At the outer end of a parallelogram lifting arm, two upright cheeks, 76 mm apart, join the arm's two bars to a round flange of 176 mm that carries the forearm. From the flange's top face and the cheek's centre line, the bars' 25 mm pins sit at 128 and 273 mm, and 20 mm distance pieces with M10 screws at 54 and 200.5 mm. A front plate, 203 mm high, joins the cheeks' edges. The forearm brings 1.2 kN m, which can act along the bars or across them as it swings. Each arm uses two cheeks, so 120 a year.

Along the bars, the moment becomes 1.2 kN m / 145 mm = 8.3 kN at each pin, half of it on each cheek. Just above the lower pin a cheek bends with 600 N m. A plate 130 mm wide and 12 mm thick, less the hole, sees 18 MPa there. Across the bars, the two cheeks push and pull with 13.6 kN each, about 11 MPa. The stress is low because play at this joint is multiplied out at the load, and the width keeps it stiff.

S235 is laser cut and welded to the flange. The full width runs up to 203 mm, where the front plate ends. Above that the bending fades, so the outline tapers to a 62 mm crown at 315 mm, with 10 mm radii. That leaves 29 mm of steel over the upper pin.

The pin holes are reamed through both cheeks after welding, so they line up.

CAD program (build123d, mm):

```python
"""Head cheek."""

from build123d import *

CLEAR = {4: 4.5, 5: 5.5, 6: 6.6, 8: 9, 10: 11, 12: 13.5, 16: 17.5, 20: 21}
BAR_SPACING = 145
PIN_D = 25
HEAD_W = 130
HEAD_T = 12
HEAD_DROP = 128
HEAD_SHOULDER = 203
HEAD_CROWN = 315
HEAD_CROWN_W = 62
HEAD_STAYS = (HEAD_DROP - 74, HEAD_DROP + BAR_SPACING / 2)


def holes(d, spots):
    """Through holes along z."""
    with Locations(*spots):
        Hole(d / 2)


def outline(*points, mode=Mode.ADD):
    """A polygon through the points, whichever way round they run."""
    area = sum(a[0] * b[1] - a[1] * b[0] for a, b in zip(points, points[1:] + points[:1]))
    Polygon(*(points if area > 0 else points[::-1]), align=None, mode=mode)


half, crown = HEAD_W / 2, HEAD_CROWN_W / 2
with BuildPart() as cheek:
    with BuildSketch() as face:
        outline((-half, 0), (half, 0), (half, HEAD_SHOULDER), (crown, HEAD_CROWN), (-crown, HEAD_CROWN), (-half, HEAD_SHOULDER))
        fillet(face.vertices().group_by(Axis.Y)[-1], 10)
    extrude(amount=HEAD_T)
    holes(PIN_D, [(0, HEAD_DROP), (0, HEAD_DROP + BAR_SPACING)])
    holes(CLEAR[10], [(0, y) for y in HEAD_STAYS])

result = cheek.part
```
